A robot's wrist swings in a fork whose right side must come off, so that the wrist can go in. This part is that side.

Datum: the wrist centre; x rearward, y right along the swing axis, z up.

- It lies on the fork at y 29: M3 threads at x 74.5, z ±38 and x 135.8, z ±28; 3 mm dowels at (74.5, 30) and (137, −16).
- It holds the outer ring of a 50 × 65 × 7 bearing that starts at y 29.5 and needs 0.6 mm of float.
- A motor's round end, 35 mm across, reaches through to y 45 at (101, −23), with plugs above it.
- A 5 mm lead runs from there into the bearing's bore, on the outside. On its way, its clip and an earth lug each take an M3 screw, at (74.5, −2) and (74.5, −12).
- A 4 mm gauge pin goes through at (0, −38) into the wrist, to set the zero of its swing.
- A hollow cover, with 6 mm of room where the lead goes in, sits at y 39, on M3 at (−31, ±27), (134, −46) and (134, 44.5).
- The wrist's 65 mm round gear, from 57 mm out, swings ±120°.
- Outline flush with the fork: z ±47.5 at the wrist, −55 to 51 at x 141.
- The forearm's end face lies behind it at x 142, and the fork turns against that.

The bearing loads it with up to 500 N radially. 1,500 a year.

The rim follows the fork's tapered, bevelled outline, so the cheek is sand cast in A356 like a slice of that shape, aged to T6, milled from three sides and painted with its fits, the earth lug's seat and the face that lies on the fork masked, so that the lug earths the fork too.

It is 10 mm thick, from the fork's face to the cover's. The bearing seat is 65 mm across and 8.1 deep: 0.5 of gap, 7 of bearing and 0.6 of float. A 59 mm hole behind it lets the lead through and leaves a shoulder. Under 500 N the seat sees only 500 / (65 × 7) = 1.1 MPa.

A cored window of 49 × 87 mm passes the motor's end and plugs. From it a groove, 5 mm deep, takes the lead toward the bearing's bore. It stops 3.5 mm short of the seat, and the lead climbs over that rim in the hollow of the cover.

The gear's radius of 32.5 mm reaches past the inner face at 29, so both edges are scalloped where it arrives at the ends of its swing. One dowel hole is round and the other a slot, which places the bearing without strain.

CAD program (CadQuery, mm):

```python
"""Fork cheek. The origin is the wrist centre. J5 is the wrist's swing in the fork, J6 the turn of the tool on the wrist's round gear."""

import math
import cadquery as cq


def pair(middle, pitch):
    return middle - pitch / 2, middle + pitch / 2


FOREARM = 430
RANGE = {"J5": (-120, 120)}
GAP = 1  # between machined faces of links that turn on each other; two faces left as cast keep about twice as much
SEAM = 0.5  # beside a cover or a cheek
STOCK = 2  # on cast faces that are machined
LEAD_IN = 0.5
DOWEL_SLOT = (0.6, 0.02)  # a dowel that only clocks a piece stands in a slot this much longer and wider
PITCH = {3: 0.5}  # ISO 261
CLEAR = {3: 3.4}  # ISO 273
J5_BEARING_OD, J5_BEARING_WIDTH = 65, 7  # in the right cheek
FLOAT = 0.6  # behind their outer rings, which slide in the cheeks: the gear alone locates each joint along its axis
J6_GEAR_OD = 65
ZERO_PIN = 4
TUBE_X = (-288, -108)
FOREARM_CROWN = 1
FORK_REAR = FOREARM + TUBE_X[0] - GAP
FORK_ROWS = [(0, -54.5, 46, -47.5, 47.5, 11, 6, 11, 6), (70, -56.5, 50, -51, 50, 13, 7, 13, 8), (FORK_REAR + STOCK, -57, 52, -55, 51, 14, 8, 14, 10)]
FORK_SLOT = (-26, 29)
FORK_COVER_SCREWS = [(-31, -27), (-31, 27), (134, -46), (134, 44.5)]
FORK_COVER_SEAM = 39
FORK_CHEEK_SCREWS = [(74.5, z) for z in pair(0, 76)] + [(135.8, z) for z in pair(0, 56)]
FORK_CHEEK_DOWELS = [(74.5, 30), (137, -16)]
FORK_WINDOW, FORK_GROOVE_Y = (79, 128, -45, 42), 34
CLIP_AT = (74.5, -2)
FORK_BOND, J5_ZERO = (74.5, -12), (0, -38)  # under the right cover
J6_SEAT = -57.5


def outline(x, corners):
    """A closed outline through corners (y, z, blend, crown), anticlockwise: each side is an arc with that crown, each corner is blended."""
    sides = []
    for (y0, z0, blend0, crown), (y1, z1, blend1, _) in zip(corners, corners[1:] + corners[:1]):
        a, b = cq.Vector(x, y0, z0), cq.Vector(x, y1, z1)
        if crown:
            out = (b - a).cross(cq.Vector(1, 0, 0)).normalized()
            arc = cq.Edge.makeThreePointArc(a, (a + b) * 0.5 + out * crown, b)
        else:
            arc = cq.Edge.makeLine(a, b)
        length = arc.Length()
        sides += [(arc.positionAt(t), arc.tangentAt(t)) for t in (blend0 / length, 1 - blend1 / length)]
    edges = []
    for (a, way_a), (b, way_b) in zip(sides, sides[1:] + sides[:1]):
        handle = (b - a).Length / (3 * math.cos(way_a.getAngle(way_b) / 4) ** 2)
        edges.append(cq.Edge.makeBezier([a, a + way_a * handle, b - way_b * handle, b]))
    return cq.Wire.assembleEdges(edges)


def even(rows, count):
    """Rows at even steps, on curves that pass through the given ones without overshoot."""
    steps = [b[0] - a[0] for a, b in zip(rows, rows[1:])]
    rates = [[(v - u) / h for u, v in zip(a[1:], b[1:])] for a, b, h in zip(rows, rows[1:], steps)]
    slopes = [rates[0], *([2 * p * q / (p + q) if p * q > 0 else 0 for p, q in zip(a, b)] for a, b in zip(rates, rates[1:])), rates[-1]]
    out = []
    for i in range(count):
        s = rows[0][0] + i * sum(steps) / (count - 1)
        k = max(j for j in range(len(steps)) if rows[j][0] <= s)
        t, h = (s - rows[k][0]) / steps[k], steps[k]
        out.append((s, *((1 + 2 * t) * (1 - t) ** 2 * a + t * (1 - t) ** 2 * h * p + t * t * (3 - 2 * t) * b + t * t * (t - 1) * h * q
                         for a, b, p, q in zip(rows[k][1:], rows[k + 1][1:], slopes[k], slopes[k + 1]))))
    return out


def bevelled(row, crown):
    """A section of the fork: a slightly crowned rectangle with four bevels."""
    x, y0, y1, z0, z1, top_w, top_h, low_w, low_h = row
    blend = top_w / 12
    return outline(x, [(y0 + low_w, z0, blend, crown), (y1 - low_w, z0, blend, 0), (y1, z0 + low_h, blend, crown), (y1, z1 - top_h, blend, 0),
                       (y1 - top_w, z1, blend, crown), (y0 + top_w, z1, blend, 0), (y0, z1 - top_h, blend, crown), (y0, z0 + low_h, blend, 0)])


def fork_skin():
    """A loft through the sections, closed at the wrist by half a turn of the first one about the J5 axis."""
    sections = [bevelled(row, FOREARM_CROWN) for row in even(FORK_ROWS, 5)]
    loft = cq.Solid.makeLoft(sections)
    lower = cq.Solid.makeBox(200, 200, 100, cq.Vector(-100, -100, -100))
    half = cq.Face.makeFromWires(sections[0]).intersect(lower).Faces()[0]
    nose = cq.Solid.revolve(half, 180, cq.Vector(0, 0, 0), cq.Vector(0, 1, 0))
    faces = cq.Workplane(obj=loft).faces("not <X").vals() + [f for f in nose.Faces() if f.geomType() != "PLANE"]
    return cq.Workplane(obj=cq.Solid.makeSolid(cq.Shell.makeShell(faces)).fix())


def pocket(x0, x1, z0, z1, y0, y1, radius):
    """A block with rounded corners, between two places on Y."""
    return (
        cq.Workplane("XZ", origin=((x0 + x1) / 2, y1, (z0 + z1) / 2))
        .rect(x1 - x0, z1 - z0)
        .extrude(y1 - y0)
        .edges("|Y")
        .fillet(radius)
    )


inner = cq.Workplane("XZ", origin=(0, FORK_SLOT[1], 0))
outer = cq.Workplane("XZ", origin=(0, FORK_COVER_SEAM, 0))

# inner face, cover seat and rear end
slab = outer.rect(2 * (FORK_REAR - SEAM), 200).extrude(FORK_COVER_SEAM - FORK_SLOT[1])
cheek = fork_skin().intersect(slab)

# Room for the rim of the wrist's round gear at both ends of the wrist's swing.
rim = cq.Workplane("XY", origin=(0, 0, -J6_SEAT - 3)).circle((J6_GEAR_OD + 4) / 2).extrude(90 + J6_SEAT + 3)
for hand in (-1, 1):
    cheek = cheek.cut(rim.rotate((0, 0, 0), (0, 1, 0), hand * (RANGE["J5"][1] + 2) - 90))

cheek = cheek.cut(pocket(*FORK_WINDOW, FORK_SLOT[1] - 1, FORK_COVER_SEAM + 1, 6))

# bearing seat and cable way
J5_BEARING_Y = FORK_SLOT[1] + SEAM
J5_STUB_END = J5_BEARING_Y + J5_BEARING_WIDTH
seat_r = J5_BEARING_OD / 2
bore = (
    cq.Workplane("XY")
    .polyline([
        (0, FORK_SLOT[1]),
        (seat_r + LEAD_IN, FORK_SLOT[1]),
        (seat_r, FORK_SLOT[1] + LEAD_IN),
        (seat_r, J5_STUB_END + FLOAT),
        (seat_r - 3, J5_STUB_END + FLOAT),
        (seat_r - 3, FORK_COVER_SEAM + 0.5),
        (0, FORK_COVER_SEAM + 0.5),
    ])
    .close()
    .revolve(360, (0, 0), (0, 1))
)
cheek = cheek.cut(bore)

# cable groove
cheek = cheek.cut(pocket(36, FORK_WINDOW[0] + 8, -18, 18, FORK_GROOVE_Y, FORK_COVER_SEAM + 1, 5.5))

# from the inner face: cheek screws, zero pin, cable clip and earth, then a reamed dowel hole and a slot that points at it
(u0, v0), (u1, v1) = FORK_CHEEK_DOWELS
cheek = (
    cheek.copyWorkplane(inner)
    .pushPoints(FORK_CHEEK_SCREWS).hole(CLEAR[3])
    .pushPoints([J5_ZERO]).hole(ZERO_PIN)
    .pushPoints([CLIP_AT, FORK_BOND]).hole(3)
    .pushPoints(FORK_CHEEK_DOWELS[:1]).hole(3, 5.5)
    .pushPoints(FORK_CHEEK_DOWELS[:1]).hole(2.8, 6.5)
    .pushPoints(FORK_CHEEK_DOWELS[1:])
    .slot2D(3 + DOWEL_SLOT[0], 3 + DOWEL_SLOT[1], math.degrees(math.atan2(v1 - v0, u1 - u0)))
    .cutBlind(-5.5)
)

# from the cover seat: tapped holes for the cover, with the drill going two pitches deeper
result = (
    cheek.copyWorkplane(outer)
    .pushPoints(FORK_COVER_SCREWS).circle(3 / 2).cutBlind(7)
    .pushPoints(FORK_COVER_SCREWS).circle((3 - PITCH[3]) / 2).cutBlind(7 + 2 * PITCH[3])
)
```
